- Two of these stand across a gas-filled hull of 1493.8 mm bore and are welded in. Each holds a hydraulic cylinder on the axis. Two a year, preferably one shape.
- Datum: hull axis, seen from the cylinder's side.
- Cylinder: flange 250 mm square, four M20 at 45° on 140 radius, 16 mm dowels 100 either side; a 60 mm rod passes through.
- Other face: four M12 buffers on 120 radius, at top, bottom and sides; M8 earth screw 200 left, 200 down.
- Sensors M18 x 1.5 from the cylinder's side: 200 up, and 200 up with 70 left. The first position also takes an 18 mm bush from the other face. A 20 mm guide shaft passes 200 below.
- Axial load: up to 165 kN, either way.
- Gas surges at up to 3.4 m³/s; hoses pass too, and bilge water must drain.

Gas flow and bending pull against each other here. Six windows of 320 mm on a 490 radius open 0.48 m², so 3.4 m³/s passes at 7 m/s. Between them remain arms 170 mm wide. With 165 kN shared by six arms and a lever of 350 mm from the cylinder's bolts, plate 101 mm thick sees about 33 MPa.

That thickness also gives the M20 holes 40 mm of thread and the guide shaft a long seat. S355 welds to the hull, and flame cutting suits a plate this thick. The cylinder's face is ground on the loose plate. All holes but those for the dowels and the guide shaft are drilled then too, in a jig, because the buffers' faces are shut in between the two bulkheads once these are welded. Welding can still tilt a seat, and holes drilled afterwards do not cure that. So a stiff bar with a flange for each seat, bolted into the M20 holes, holds both bulkheads parallel and in line while they are welded. Each seat is then checked with a dial gauge, and scraped if it is out by more than 0.1 mm across the cylinder's flange. Last, the holes for dowels and guide shaft are drilled and reamed in line, from the cylinder's side.

A 125 mm bore clears the rod. A 60 mm notch at the bottom lets the bilge run. Both bulkheads get every hole, so one jig serves.

CAD program (OpenSCAD, mm):

```openscad
// Bulkhead. The windows let the gas and the hoses through.

$fn = 96;

T38 = 38.1;
T102 = 101.6;
GRIND = 0.45;  // stock on a ground face, as much as the wheel takes
FIT_UP = 0.05;  // gap at a weld; the fitter trims each edge to a root gap of 2, and no bead is drawn
PITCH = [[8, 1.25], [12, 1.75], [18, 1.5], [20, 2.5]];
TAP_DRILL = [[8, 6.8], [12, 10.2], [18, 16.5], [20, 17.5]];
DRILL_POINT = 0.3;  // of the diameter, 118 degrees
HULL_R = 785;
WALL = T38;
BORE_R = HULL_R - WALL;
DOWEL_PRESS = 15.97;
LIMBER_D = 60;  // notches that let the bilge run to the drains
BULKHEAD_T = T102 - GRIND;
BULKHEAD_BORE = 125;
WINDOW_D = 320;
WINDOW_R = 490;
TIE_R = 140;
BUFFER_R = 120;
CYLINDER_DOWELS = [[-100, 0], [100, 0]];
BULKHEAD_BOND = [-200, -200];
EAR_OFFSET = 200;
GUIDE_D = 20;
BUSH_SEAT = 18;
BUSH_L = 22;
GAS_SENSOR_AT = [-70, EAR_OFFSET];
eps = 1;

function clock(radius, angle) = [radius * sin(angle), radius * cos(angle)];

function circle_of(radius, count, offset = 0.5) =
    [for (k = [0 : count - 1]) clock(radius, 360 / count * (k + offset))];

TIES = circle_of(TIE_R, 4);
BUFFERS = circle_of(BUFFER_R, 4, 0);
windows = circle_of(WINDOW_R, 6, 0);

// A tapped hole, upwards from z = 0; a blind one is drilled three pitches deeper than its thread.
module tapped(size, length, depth = 0) {
    d = lookup(size, TAP_DRILL);
    full = depth > 0 ? depth : length + 3 * lookup(size, PITCH);
    rotate_extrude()
        polygon([
            [0, -eps], [size / 2, -eps], [size / 2, length],
            [d / 2, length], [d / 2, full], [0, full + d * DRILL_POINT]
        ]);
}

// A drilled and reamed hole, upwards from z = 0; depth is that of its full diameter.
module reamed(ream, d, depth) {
    rotate_extrude()
        polygon([
            [0, -eps], [ream / 2, -eps], [ream / 2, depth],
            [d / 2, depth], [0, depth + d * DRILL_POINT]
        ]);
}

// Turns holes to go down from the top face.
module from_top() {
    translate([0, 0, BULKHEAD_T]) mirror([0, 0, 1]) children();
}

module plate() {
    linear_extrude(BULKHEAD_T)
        difference() {
            circle(BORE_R - FIT_UP, $fn = 720);
            circle(d = BULKHEAD_BORE, $fn = 192);
            translate([0, -BORE_R]) circle(d = LIMBER_D);
            for (p = windows) translate(p) circle(d = WINDOW_D, $fn = 288);
        }
}

difference() {
    plate();

    from_top() {
        for (p = TIES) translate(p) tapped(20, 40);
        for (p = [[0, EAR_OFFSET], GAS_SENSOR_AT])
            translate(p) tapped(18, 24, BULKHEAD_T + 1);
        translate([0, -EAR_OFFSET])
            reamed(GUIDE_D + 0.03, GUIDE_D - 0.5, BULKHEAD_T + 4);
        for (p = CYLINDER_DOWELS)
            translate(p) reamed(DOWEL_PRESS, round(DOWEL_PRESS) - 0.5, BULKHEAD_T + 4);
    }

    for (p = BUFFERS) translate(p) tapped(12, 30);
    translate([0, EAR_OFFSET]) reamed(BUSH_SEAT, BUSH_SEAT - 0.5, BUSH_L + 6);
    translate(BULKHEAD_BOND) tapped(8, 18);
}
```
